The body ring of a six-legged indoor robot carries six hip servos and joins a tub below to a lid above; 20 are needed a year. From the centre of its top face, x rearward, the servos' middles lie at (0, ±55.6) and (±57.8, ±38.9) mm, the corner ones turned 35°. Each case is 22.8 × 12.2 mm, with ears on the top face and screw holes 27.8 mm apart. The tub's rim meets the ring at z = −13.5 with a lip of 142.8 × 93.2 mm, 2 mm high; its six 7 mm bosses at (0, ±41) and (±50, ±26) end at z = −8.1. The lid's lugs reach down at x = ±61.8 and y = ±35.5, and its rear catch has a 1.2 mm barb, raked 25°, with its tip at z = −4.4. A stumble puts 7 N upward on one servo, and 20 N inward 13 mm above the top face.

Six servos must keep their places under a hard shove, so they share one PLA print. It is printed with its top on the bed, so that the band and the servo prongs bend along the layers.

Two prongs, 5 mm wide and 4.2 mm thick, hold each servo with its middle 6.4 mm outside the rim. The stumble bends the pair with 20 × 15 + 7 × 6.4 = 345 N mm, or about 12 MPa in each prong, a quarter of what PLA bears. Round pads under the prongs bury the points of the ear screws.

A skirt 2.4 mm thick and 13.5 mm deep stiffens the band and takes the tub's lip with 0.2 mm of play. The opening of 124 × 71.4 mm leaves the lid's lugs the same. Six bosses come down to the tub's, with countersunk holes so that the lid can lie flat over the screws. At the rear the underside is undercut by 25° to match the barb, so that a pull on the lid draws it in.

The part in CadQuery (millimetres):

```python
"""Ring."""

from math import radians, tan
import cadquery as cq

PLAY = 0.2  # a side, between prints that plug together
SERVO_L, SERVO_W = 22.8, 12.2
EAR_PITCH = 27.8
SEAT_PLAY = 0.25  # round the case
PRONG_W = 5
EAR_SCREW = (2, 8)
RING_SCREW = (2.5, 16)
PILOT = 0.8  # of a screw's diameter
CLEAR_25 = 2.8
RING_OUTLINE = [(74, 15.5), (68.3, 23.7), (31.9, 49.2)]  # a quarter
RING_OPENING = [(62, 12), (28, 35.7)]
RING_T, SKIRT_H, SKIRT_T = 4.2, 13.5, 2.4
CORNER_ANGLE, CORNER_OUT, CORNER_ALONG, SIDE_OUT = 35, 65, 25, 55.6  # where the hip servos' middles lie
PRONG_IN, PRONG_CORNER = 9, 2
PRONG_PAD = (2.2, 6)  # radius and depth; under a prong it buries the ear screw's point
RING_SCREWS = [(x, s * y) for x, y in ((-50, 26), (0, 41), (50, 26)) for s in (-1, 1)]
BOSS_D, BOSS_SPLIT = 7, -8.1
NOTCH_W = 12.6
BARB, BARB_RAKE = 1.2, 25  # barb and ring are undercut, so that a pull on the lid draws them together
POSE = {
    "left front": (11, None, -10),
    "left middle": (-22, 65.5, 59),
    "left rear": (0, None, 7),
    "right front": (6, None, 11),
    "right middle": (-10, 57, 22),
    "right rear": (-15, None, 7),
}
LEGS = list(POSE)


def hand(leg):
    return 1 if leg.startswith("right") else -1


def servo_seat(leg):
    """The middle of a hip servo on the ring; x points outward."""
    turn = {"front": CORNER_ANGLE, "middle": 0, "rear": -CORNER_ANGLE}[leg.split()[1]]
    out = CORNER_OUT if turn else SIDE_OUT
    return cq.Location((0, 0, 0), (0, 0, 1), hand(leg) * (90 + turn)) * cq.Location(
        (out, hand(leg) * CORNER_ALONG * turn / CORNER_ANGLE, 0)
    )


def both_sides(half):
    return [*half, *((x, -y) for x, y in reversed(half))]


def all_round(quarter):
    return both_sides([*quarter, *((-x, y) for x, y in reversed(quarter))])


rim = all_round(RING_OUTLINE)
root, tip, outer = -PRONG_IN, SERVO_W / 2, SERVO_L / 2 + SEAT_PLAY + PRONG_W
prong = [(root, outer - PRONG_W), (tip, outer - PRONG_W), (tip, outer - PRONG_CORNER), (tip - PRONG_CORNER, outer), (root, outer)]

ring = cq.Workplane("XY").polyline(rim).close().extrude(-SKIRT_H)
ring = ring.cut(
    cq.Workplane("XY").workplane(offset=-RING_T).polyline(rim).close().offset2D(-SKIRT_T).extrude(-SKIRT_H)
)
ring = ring.cut(cq.Workplane("XY").polyline(all_round(RING_OPENING)).close().extrude(-RING_T))

# the undercut for the catch's barb
edge, reach = RING_OPENING[0][0], BARB + 2 * PLAY
ring = ring.cut(
    cq.Workplane("XZ")
    .polyline([(edge, -RING_T), (edge + reach, reach * tan(radians(BARB_RAKE)) - RING_T), (edge + reach, -RING_T)])
    .close()
    .extrude(NOTCH_W / 2 + PLAY, both=True)
)

# a pair of prongs for each hip servo
for leg in LEGS:
    for s in (-1, 1):
        ring = ring.union(
            cq.Workplane(cq.Plane(servo_seat(leg)))
            .polyline([(x, s * y) for x, y in prong])
            .close()
            .extrude(-RING_T)
        )

ear_screws = [
    (servo_seat(leg) * cq.Location((0, s * EAR_PITCH / 2, 0))).toTuple()[0][:2] for leg in LEGS for s in (-1, 1)
]
pad_radius, pad_depth = PRONG_PAD
ring = ring.union(cq.Workplane("XY").pushPoints(ear_screws).circle(pad_radius).extrude(-pad_depth))
ring = ring.pushPoints(ear_screws).hole(PILOT * EAR_SCREW[0])

ring = ring.union(cq.Workplane("XY").pushPoints(RING_SCREWS).circle(BOSS_D / 2).extrude(BOSS_SPLIT))
ring = ring.pushPoints(RING_SCREWS).cskHole(CLEAR_25, 2 * (RING_SCREW[0] + 0.1), 90)

result = ring
```
